- The inner wall, toward the carriage, of one of a lifting mast's two C-shaped hollow boxes.
- Datum: z from the mast's middle; y rearward, with the guide rod's axis at y −80.
- Two 4 mm side plates, 62 mm apart, are cut to follow it. The box is 48 mm deep and ends at z ±510 and y −153.
- A 40 mm guide rod passes both ends. The outer wall locates it; this one must not touch it.
- The carriage runs between the ends. Its rear edge reaches y −5, from z −445 to 437, with 33 mm corner radii.
- Near z ±325 a key must reach set screws on the carriage's back: 60 mm of free depth.
- Bending in the box: up to 500 N m.
- Outdoors. 60 a year.

One strip, bent eight times, makes the whole inner wall, so no cross seams lie in the loaded part of the box. It is 62 mm wide and fits between the side plates, which leaves only the long welds at its edges.

Along the middle it stands at y 0, 5 mm behind the carriage. That is too close for a key, so near each end the strip steps back 80 mm and gives 85 mm of room at z ±325. From there it slopes forward to the ends at z ±462. The slope clears the carriage's corner by about 12 mm at the lower end of travel.

With 3 mm strips and 4 mm sides the box has a section modulus of about 10,900 mm³, so 500 N m makes 46 MPa. S235 is ample and bends easily at a 4 mm inner radius. The rod holes are 43 mm, 1.5 mm clear all round. Each step also has a 20 mm hole. The brake works from the ends inward, so the finished legs stay out of its way.

The part in CadQuery (millimetres):

```python
"""Mast front strip."""

import math
import cadquery as cq

BOX_W = 70
BOX_SIDE_T = 4
STRIP_T = 3
STRIP_BEND_R = 4
BOX_NOSE, BOX_DEPTH, MAST_HALF = -153, 48, 510
BOX_FRONT = [(0, 200), (80, 295), (80, 355), (-23, MAST_HALF - BOX_DEPTH), (BOX_NOSE, MAST_HALF - BOX_DEPTH)]
HUMP_Z, HUMP_HOLE_D = 325, 20
GUIDE_D = 40
GUIDE_Y = -80
Z = cq.Vector(0, 0, 1)


def whole(half):
    """A side line of the mast, from its foot to its top."""
    return [(y, -z) for y, z in half[::-1]] + half


def bent_line(path, t):
    """Both faces of a strip along path, as corners with radii; t is its thickness to the left."""
    spots, near, far = [cq.Vector(*p) for p in path], [], []
    for k, p in enumerate(spots):
        u = (p - spots[k - 1] if k else spots[1] - p).normalized()
        v = (spots[k + 1] - p).normalized() if k < len(spots) - 1 else u
        turn = u.cross(v).z * t
        other = p + Z.cross(u + v) * (t / (1 + u.dot(v)))
        radii = (0, 0) if abs(turn) < 1e-9 else (STRIP_BEND_R + abs(t), STRIP_BEND_R) if turn > 0 else (STRIP_BEND_R, STRIP_BEND_R + abs(t))
        near.append((p.x, p.y, radii[0]))
        far.append((other.x, other.y, radii[1]))
    return near, far


near, far = bent_line(whole(BOX_FRONT), -STRIP_T)
outline = near + far[::-1]
width = BOX_W - 2 * BOX_SIDE_T

strip = (
    cq.Workplane("YZ", origin=(-width / 2, 0, 0))
    .polyline([(y, z) for y, z, _ in outline])
    .close()
    .extrude(width)
)

# inside and outside of the bends
for r in (STRIP_BEND_R, STRIP_BEND_R + STRIP_T):
    bends = [(y, z) for y, z, radius in outline if radius == r]
    strip = (
        strip.edges("|X")
        .filter(lambda e: any(math.hypot(e.Center().y - y, e.Center().z - z) < 0.01 for y, z in bends))
        .fillet(r)
    )

guide_holes = (
    cq.Workplane("XY", origin=(0, GUIDE_Y, 0))
    .circle((GUIDE_D + 3) / 2)
    .extrude(MAST_HALF, both=True)
)
hump_holes = (
    cq.Workplane("XZ", origin=(0, BOX_FRONT[1][0], 0))
    .pushPoints([(0, HUMP_Z), (0, -HUMP_Z)])
    .circle(HUMP_HOLE_D / 2)
    .extrude(BOX_DEPTH, both=True)
)

result = strip.cut(guide_holes).cut(hump_holes)
```
